Design the outer cover for the track side of a pool robot; one design should serve left and right, 60,000 a year. It seats on two discs at the tips of fixed axles, 274.7 mm apart; each disc has a funnel, 10.8 mm wide and 1.8 mm deep with walls at 50° to its axis, and takes a 4.2 mm screw, and the track pulls the two tips together with up to 80 N, which the cover must resist. From the discs' faces, the wheels end 4 mm inboard but can rock out by 1.4 mm, and the track's inner face, with radii of 68.5 and 38 mm round the axles, reaches 6.5 mm outboard; its inner teeth, 4.5 mm high, end 2.7 mm inboard at the root and 3.7 mm at the tip, and only this cover keeps them from sliding off the wheels; a trim cap with a 36 mm spigot and two snap legs hides the front screw, and a 25 mm bung the rear one, in sun, chlorine and knocks against walls.

Besides hiding the wheels, this cover is a strut. Two cones, 10.6 mm wide and 1.8 mm high, enter the funnels and spread the axle tips as the screws go in. The 80 N then runs through a shell with 3 mm walls; the cones push 6.7 mm off the middle of its plate, so the narrow end, 72 x 3 mm, sees about 5 MPa.

I mould it in ASA for the sun, parted at the rim. The outline follows the track's inner face with 1.8 mm of room. The rim goes 1.7 mm inboard of the discs, which leaves 2.3 mm to the wheels, more than their 1.4 mm of rocking. The track's teeth pass closer, 1.4 mm from the rim's edge, and overlap it by 2.7 mm: a track that drifts outboard rubs along the rim, which keeps it on the wheels. A raised bead round the edge stands 2.5 mm above the field and stiffens the plate.

Both screws lie in wells that take the caps 2.9 mm deep. Round the front one is a pad of 88 mm with four slots. The front cap uses two of them on the left and the other two on the right, so one mould makes both covers.

The model, in FreeCAD:

```python
"""Side cover."""

import math

import FreeCAD as App
import Part
from FreeCAD import Vector

FINE_DRAFT = 0.6
Z = Vector(0, 0, 1)
SIDES = (1, -1)
TAPPING = {2.2: (4.2, 1.8, 1.7, 2.5, 5), 2.9: (5.5, 2.4, 2.3, 3.2, 6.5), 3.5: (6.6, 2.9, 2.8, 3.9, 7.5), 4.2: (8, 3.5, 3.3, 4.6, 9)}
CLEAR = {d: row[3] for d, row in TAPPING.items()}
FRONT_R, REAR_R, WHEELBASE = 73, 42.5, 273  # over the treads
AXLE_SPAN = math.hypot(WHEELBASE, FRONT_R - REAR_R)
AXLE_SLOPE = -math.degrees(math.atan2(FRONT_R - REAR_R, WHEELBASE))
TRACK_BAND = 3.4
TREAD_H = 2.6
WHEEL_R, IDLER_R = FRONT_R - TRACK_BAND - TREAD_H, REAR_R - TRACK_BAND - TREAD_H
SIDE_WALL = 3
CONE_D = 10.6
CONE_H = 1.8
CONE_SLOPE = 50
SIDE_FIELD, SIDE_CREST, SIDE_BEAD, SIDE_BLEND, SIDE_PAD_D, SIDE_PAD_H = 7.3, 9.8, 18, 7, 88, 0.8
HUB_WELL_D = 36
HUB_ANGLE = 148
LEG_R = 19.4
LEG_W = 8
REAR_CAP_D = 25
CAP_SEAT = 2.9


def lean(height, draft):
    return abs(height) * math.tan(math.radians(draft))


def posts(places, way, d, height, draft=0):
    """Round posts that are d across at their places and narrow along way."""
    if draft:
        return [Part.makeCone(d / 2, d / 2 - lean(height, draft), height, Vector(*place), way) for place in places]
    return [Part.makeCylinder(d / 2, height, Vector(*place), way) for place in places]


def turned(points):
    """A solid of revolution about z from (radius, z) corners."""
    corners = [Vector(r, 0, z) for r, z in points]
    return Part.Face(Part.makePolygon(corners + corners[:1])).revolve(Vector(0, 0, 0), Z, 360)


def drafted(outline, start, end, draft, inset=0):
    """A prism of the outline from one height to another; it narrows toward its end."""
    return Part.makeLoft([outline(inset, start), outline(inset + lean(end - start, draft), end)], True, True)


def teardrop(inset, z):
    """The inner face of the track before the wheels stretch it outward by 1.5, with the line of the axles along x."""
    big, small = WHEEL_R - inset, IDLER_R - inset
    c = (WHEEL_R - IDLER_R) / AXLE_SPAN
    s = math.sqrt(1 - c * c)
    front = [Vector(big * c, big * s, z), Vector(-big, 0, z), Vector(big * c, -big * s, z)]
    rear = [Vector(AXLE_SPAN + small * c, -small * s, z), Vector(AXLE_SPAN + small, 0, z), Vector(AXLE_SPAN + small * c, small * s, z)]
    return Part.Wire([
        Part.Arc(*front).toShape(),
        Part.LineSegment(front[2], rear[0]).toShape(),
        Part.Arc(*rear).toShape(),
        Part.LineSegment(rear[2], front[0]).toShape(),
    ])


def top_face(shape):
    return max(shape.Faces, key=lambda f: f.CenterOfMass.z)


def side_form(inset):
    """The side cover as one solid, or the room behind it; z counts from its seat."""
    form = drafted(teardrop, -1.7 - inset, SIDE_CREST - inset, 2, 0.3 + inset)
    form = form.makeFillet(4 - inset, top_face(form).Edges)
    form = form.cut(drafted(teardrop, SIDE_CREST - inset + 0.5, SIDE_FIELD - inset, 60, SIDE_BEAD - lean(SIDE_CREST - SIDE_FIELD + 0.5, 60) - 0.27 * inset))
    inner_wire = min(top_face(form).Wires, key=lambda w: w.BoundBox.XLength)
    form = form.makeFillet(SIDE_BLEND - inset, inner_wire.Edges)
    form = form.makeFillet(SIDE_BLEND + inset, [e for e in form.Edges if abs(e.CenterOfMass.z - SIDE_FIELD + inset) < 0.01])
    for u, d, top in ((0, HUB_WELL_D, SIDE_FIELD + SIDE_PAD_H), (AXLE_SPAN, REAR_CAP_D, SIDE_FIELD)):  # wells for the caps
        form = form.cut(posts([(u, 0, SIDE_CREST)], -Z, d + 2 * inset, SIDE_CREST - top + CAP_SEAT, 2 * bool(inset)))
        form = form.cut(posts([(u, 0, top - CAP_SEAT)], -Z, d - 0.4 + 2 * inset, top - CAP_SEAT - SIDE_WALL + inset, 5))
    return form


def leg_slot(inset, z):
    x, y = 2.4 / 2 - inset, (LEG_W + 0.6) / 2 - inset
    middle = LEG_R + 1.2
    corners = [Vector(middle - x, -y, z), Vector(middle + x, -y, z), Vector(middle + x, y, z), Vector(middle - x, y, z)]
    return Part.makePolygon(corners + corners[:1])


def leg_slots():
    """Slots for the hub cap's legs, as it stands on the left and on the right of the robot."""
    slot = drafted(leg_slot, -0.5, SIDE_CREST, FINE_DRAFT)
    return [slot.rotated(Vector(0, 0, 0), Z, way * (HUB_ANGLE - AXLE_SLOPE) + half) for way in SIDES for half in (0, 180)]


inner, outer, back = HUB_WELL_D / 2 + SIDE_WALL, SIDE_PAD_D / 2 - 0.5, SIDE_FIELD - SIDE_WALL
cover = side_form(0).cut(side_form(SIDE_WALL))
cover = cover.fuse(turned([(HUB_WELL_D / 2, SIDE_FIELD), (SIDE_PAD_D / 2 + 0.3, SIDE_FIELD), (SIDE_PAD_D / 2, SIDE_FIELD + SIDE_PAD_H), (HUB_WELL_D / 2 + 0.4, SIDE_FIELD + SIDE_PAD_H)])).removeSplitter()
cover = cover.cut(turned([(inner, back - 0.5), (outer, back - 0.5), (outer - 1.5, back + SIDE_PAD_H), (inner + 1.5, back + SIDE_PAD_H)]))  # keeps the wall even
cover = cover.fuse(posts([(u, 0, 0) for u in (0, AXLE_SPAN)], -Z, CONE_D, CONE_H, CONE_SLOPE)).removeSplitter()  # pilots in the retaining discs
cover = cover.cut(posts([(u, 0, SIDE_WALL) for u in (0, AXLE_SPAN)], -Z, CLEAR[4.2], 5))
cover = cover.cut(leg_slots())

result = cover.removeSplitter()
Part.show(result)
```
